- Two opposed racks turn this part, and it turns a table through a separate flange. Heights are from the body's base.
- Racks: module 1, 20°, pitch lines 8 mm either side of the axis. They are cut into 17.6 mm round bars centred at height 16, so their teeth are 10.7 mm wide at the pitch line.
- Each rack pushes with up to 153 N.
- Lower bearing: 12 x 21 x 5, from 2.5 to 7.5. The pinion must be free to float in it lengthwise.
- Flange: from 25 to 38.3, bore 12 H7, with a slot 12.25 wide across its lowest 3 mm.
- Room round the teeth: 21.4 mm diameter.
- Two 4 mm tubes and two 2.6 mm leads pass through the middle and twist with every half turn.
- It is lowered into racks that are already in place.
- 300 a year, for two million turns each.

The pitch radius of 8 mm and module 1 give 16 teeth. The lines need a 9 mm bore: the tubes lie side by side with the leads in the gaps. Under the roots, at 13.5 mm, 2.25 mm of wall remains. The bore is reamed, and its lower mouth is rounded by 0.8 mm for the moving lines.

The blank is turned from 42CrMo4, hobbed, and hardened on the teeth for wear. Beside the teeth the neck is 13.4 mm, just below the roots, so the hob runs out freely at both ends. The teeth run from 8.5 to 21.5, which covers the racks' width at the pitch line, and their lower ends are coned over 2 mm to find the gaps on the way in.

The upper seat is ground 0.03 mm over the flange's bore for a press fit. Two flats 12.2 mm apart enter the slot and carry the torque if the press fit slips. Even a plain ring of that size sees only about 10 MPa at 2.4 N m. The lower journal is ground 0.01 mm under 12, with 0.4 mm to float.

The part in CadQuery (millimetres):

```python
"""Pinion."""

import math
import cadquery as cq

SIDES = (-1, 1)
LEAD = 0.3
BASE_RECESS = (17, 2.5)  # 17 H9 centring recess
LOW_BEARING = (12, 21, 5)
LOW_BEARING_Z = BASE_RECESS[1]
BEARING_GRIP = 0.01
CLAMP_GAP, LOW_FLOAT = 0.2, 0.4  # the flange's top stays one gap below the table, and the pinion's top one gap below the flange's; the pinion floats in the lower bearing
TABLE_GEAR = (1, 16, 0.08)  # module, teeth, backlash
PITCH_R = TABLE_GEAR[0] * TABLE_GEAR[1] / 2
HOLLOW_D, HOLLOW_EDGE = 9, 0.8  # the bore is reamed smooth, and its lower mouth is rounded for the tubes and leads
PILOT_Z = 38.5
FLANGE_Z = (25, PILOT_Z - CLAMP_GAP)
PINION_Z = (2.7, FLANGE_Z[1] - CLAMP_GAP)
LOW_JOURNAL_D = LOW_BEARING[0] - BEARING_GRIP
LOW_JOURNAL_TOP = LOW_BEARING_Z + LOW_BEARING[2] + LOW_FLOAT
TEETH_Z, TOOTH_LEAD, NECK_D = (8.5, 21.5), 2, 13.4  # the teeth's lower ends are coned to find the racks; nothing beside them stands above their roots
SHOULDER_D = 29
SHOULDER_Z = 28
FLANGE_BORE_D, FLANGE_GRIP, PRESS_LEAD = 12, 0.03, 0.5  # 12 H7/s6
NECK_FLATS = 12.2
NECK_FLATS_Z = FLANGE_Z[0] - 0.5


def gear_section(sketch, gear):
    """Involute teeth of 20 degrees; the first lies on +x."""
    module, teeth, backlash = gear
    pitch = module * teeth / 2
    base, tip, root = pitch * math.cos(math.radians(20)), pitch + module, pitch - 1.25 * module
    involute = lambda r: math.tan(a := math.acos(min(base / r, 1))) - a
    half = lambda r: (math.pi * module / 2 - backlash) / (2 * pitch) + involute(pitch) - involute(r)
    point = lambda r, a: (r * math.cos(a), r * math.sin(a))
    radii = [base + (tip - base) * (k / 5) ** 1.5 for k in range(6)]
    step = 2 * math.pi / teeth
    sketch = sketch.moveTo(*point(root, -half(base)))
    for a in (k * step for k in range(teeth)):
        rise, fall = [[point(r, a + s * half(r)) for r in radii] for s in SIDES]
        sketch = (
            sketch.lineTo(*rise[0])
            .spline(rise[1:], includeCurrent=True)
            .threePointArc(point(tip, a), fall[-1])
            .spline(fall[-2::-1], includeCurrent=True)
            .lineTo(*point(root, a + half(base)))
            .threePointArc(point(root, a + step / 2), point(root, a + step - half(base)))
        )
    return sketch.close()


def pinion_profile():
    """The outside, from the lower end up."""
    low, seat = LOW_JOURNAL_D / 2, (FLANGE_BORE_D + FLANGE_GRIP) / 2
    (z0, z1), neck, tip = PINION_Z, NECK_D / 2, PITCH_R + TABLE_GEAR[0]
    return [(low - LEAD, z0), (low, z0 + LEAD), (low, LOW_JOURNAL_TOP), (neck, LOW_JOURNAL_TOP), (neck, TEETH_Z[0]), (tip, TEETH_Z[0] + TOOTH_LEAD), (tip, TEETH_Z[1]),
            (neck, TEETH_Z[1]), (neck, SHOULDER_Z), (seat, SHOULDER_Z), (seat, z1 - PRESS_LEAD), (seat - PRESS_LEAD, z1)]


z0, z1 = PINION_Z
bore_edge = cq.selectors.RadiusNthSelector(0)
part = (
    cq.Workplane("XZ")
    .polyline([(0, z0), *pinion_profile(), (0, z1)])
    .close()
    .revolve(360, (0, 0), (0, 1))
    .faces(">Z")
    .workplane()
    .hole(HOLLOW_D)
)
part = part.faces(">Z").edges(bore_edge).chamfer(LEAD)
part = part.faces("<Z").edges(bore_edge).fillet(HOLLOW_EDGE)

tooth_gaps = gear_section(
    cq.Workplane("XY", origin=(0, 0, TEETH_Z[0])).circle(SHOULDER_D / 2), TABLE_GEAR
).extrude(TEETH_Z[1] - TEETH_Z[0])

neck_flats = (
    cq.Workplane("XY", origin=(0, 0, NECK_FLATS_Z))
    .pushPoints([(s * (NECK_FLATS + SHOULDER_D) / 2, 0) for s in SIDES])
    .rect(SHOULDER_D, SHOULDER_D)
    .extrude(SHOULDER_Z - NECK_FLATS_Z)
)

result = part.cut(tooth_gaps).cut(neck_flats)
```
